- A drone's camera hangs from this part, which rests on four soft dampers so that rotor shake doesn't reach the picture.
- Datum: the camera's upright pan axis; x across, y aft.
- Dampers at (±25, ±14): each snaps into a 6 mm hole in 1.5 mm sheet.
- Four 5 mm posts, tapped M2.5, carry the camera from below at (±8.5, ±31).
- A control board of 24 x 14 mm is glued underneath, centred at y = 16. Camera leads pass near the pan axis.
- Keep clear of two 4.4 mm battery leads that rise at (22.4, 24.5) and (29.6, 24.5), and of 5 mm pillars at (±35, -30).
- Load: a camera unit of 350 g at most.
- 200 a year, up to 45 °C.

At 350 g the load is only 3.4 N. Half of it hangs 17 mm beyond each pair of dampers, and 1.7 N x 17 mm on a section 25 mm wide and 1.5 thick gives about 3 MPa. Phenolic laminate carries that easily. It is light, and it insulates the control board glued to it.

The dampers fix the thickness at 1.5 mm. The outline is a cross: 62 x 40 mm round the dampers, with arms 25 mm wide that reach 35 mm fore and aft to the posts. Its rear corners stay open, and the battery leads rise there with about 2 mm to spare.

A 14 mm hole in the middle gives the camera leads room where they bend down under the plate. All holes go straight through, so the plate is drilled and routed from sheet, without a tool of its own.

The part in CadQuery (millimetres):

```python
"""Isolator plate."""

import cadquery as cq

PLATE_T = 1.5
HANGERS = [(x * 8.5, y * 31) for x in (-1, 1) for y in (-1, 1)]
DAMPERS = [(x * 25, y * 14) for x in (-1, 1) for y in (-1, 1)]
DAMPER_NECK = 6

(hx, hy), (dx, dy) = HANGERS[-1], DAMPERS[-1]

plate = (
    cq.Workplane("XY")
    .rect(2 * (dx + 6), 2 * (dy + 6))
    .extrude(PLATE_T)
    .union(cq.Workplane("XY").rect(2 * (hx + 4), 2 * (hy + 4)).extrude(PLATE_T))
    .edges("|Z exc (<X or >X)")
    .fillet(3)
    .edges("|Z and (<X or >X)")
    .fillet(5)
)

result = (
    plate.faces(">Z")
    .workplane(origin=(0, 0, 0))
    .hole(14)
    .pushPoints(HANGERS)
    .hole(2.7)
    .pushPoints(DAMPERS)
    .hole(DAMPER_NECK)
)
```
